Design one half of the clamp that closes an air chamber and a liquid chamber on a diaphragm's bead. Two halves encircle the joint.

Datum: the joint's plane and the shaft's axis.
- Each chamber has a rim of 146 mm radius with a 7 mm edge; its back slopes at 15°.
- The rims must be drawn metal to metal over the rubber.
- Pressure of 8.6 bar acts inside a radius of 138.5 mm and pulses.
- The halves go on from front and rear, and are then turned a quarter round the axis. Pipe necks stand beside the rim: there the clamp may reach 18 mm from the plane up to radius 155, 14 mm at radius 160 and 6 mm at radius 172. It must stay within 175 mm of the axis.
- Opened with hand spanners at each diaphragm change, in a wet place.
- 12,000 halves a year.

The pressure parts the rims with π x 138.5² x 0.86 = 52 kN. With 15° slopes, each of two bolts must hold 52 x tan 15°/π = 4.4 kN before friction. An M10 bolt at 27 Nm gives about 13 kN.

I investment cast the half in 42CrMo4, since groove, band and lugs then come in one piece. It is hardened and tempered to bear the bolts, then zinc plated.

The band runs from 138 to 153 mm radius and is 28.5 mm wide. The groove's root lies 1.5 mm outside the rims, so the slopes do the work. It opens along one direction, for the wax tool.

The lugs are round, 18 mm across, and centred at 163 mm radius: they taper away just where the necks come close. A blended web joins each to the band. Each half stops 9 mm short of the split, which leaves 18 mm to draw up.

The part in FreeCAD (millimetres):

```python
"""Large clamp."""

from math import radians, sin, tan

import FreeCAD as App
import Part
from FreeCAD import Vector

RIM_R = 146
RIM = 7
RIM_TAPER = 15
CLAMP_R, CLAMP_WIDTH, CLAMP_GAP, LUG_Y, LUG_R, LUG_HEIGHT = (138, 153), 28.5, 9, 163, 9, 18


def rim_x(r):
    return RIM + (RIM_R - r) * tan(radians(RIM_TAPER))


def corner_arc(before, corner, after, radius):
    u = (before - corner).normalize()
    v = (after - corner).normalize()
    angle = u.getAngle(v) / 2
    reach = radius / tan(angle)
    middle = corner + (u + v).normalize() * (radius / sin(angle) - radius)
    return Part.Arc(corner + u * reach, middle, corner + v * reach)


(inside, outside), side, root = CLAMP_R, CLAMP_WIDTH / 2, RIM_R + 1.5

# (radius, x, rounding) of each corner of the band's section
half = [(outside, 5.5, 10), (outside - 9.5, side, 6), (inside, side, 1), (inside, rim_x(inside), 0.5), (root, rim_x(root), 1)]
corners = half + [(r, -x, f) for r, x, f in reversed(half)]
points = [Vector(x, 0, -r) for r, x, f in corners]
arcs = [
    corner_arc(points[i - 1], points[i], points[(i + 1) % len(points)], corners[i][2])
    for i in range(len(points))
]
edges = []
for i, arc in enumerate(arcs):
    edges.append(Part.LineSegment(arcs[i - 1].EndPoint, arc.StartPoint).toShape())
    edges.append(arc.toShape())
section = Part.Face(Part.Wire(edges))
band = section.revolve(Vector(0, 0, 0), Vector(1, 0, 0), 360)

# webs, blended into the band
web_start, web_end = root + 0.5, LUG_Y - 6
for way in 1, -1:
    web = Part.makeBox(
        10,
        web_end - web_start,
        2 * CLAMP_GAP + LUG_HEIGHT - 1,
        Vector(-5, way * (web_start + web_end) / 2 - (web_end - web_start) / 2, -CLAMP_GAP),
    )
    web = web.makeFillet(2, [e for e in web.Edges if e.BoundBox.YLength > 1])
    seam = App.BoundBox()
    seam.add(Vector(-6, way * web_start, -CLAMP_GAP - 1))
    seam.add(Vector(6, way * (outside + 1), CLAMP_GAP + LUG_HEIGHT))
    band = band.fuse(web)
    band = band.makeFillet(2, [e for e in band.Edges if seam.isInside(e.BoundBox)])

# the upper half of the ring
clamp = band.common(Part.makeBox(400, 400, 200, Vector(-200, -200, CLAMP_GAP)))

# bolt lugs
for way in 1, -1:
    base = Vector(0, way * LUG_Y, CLAMP_GAP)
    lug = Part.makeCylinder(LUG_R, LUG_HEIGHT, base)
    lug = lug.makeFillet(1, [e for e in lug.Edges if e.BoundBox.ZMin > CLAMP_GAP + 1])
    clamp = clamp.fuse(lug).cut(Part.makeCylinder(11 / 2, LUG_HEIGHT, base))

result = clamp.removeSplitter()
Part.show(result)
```
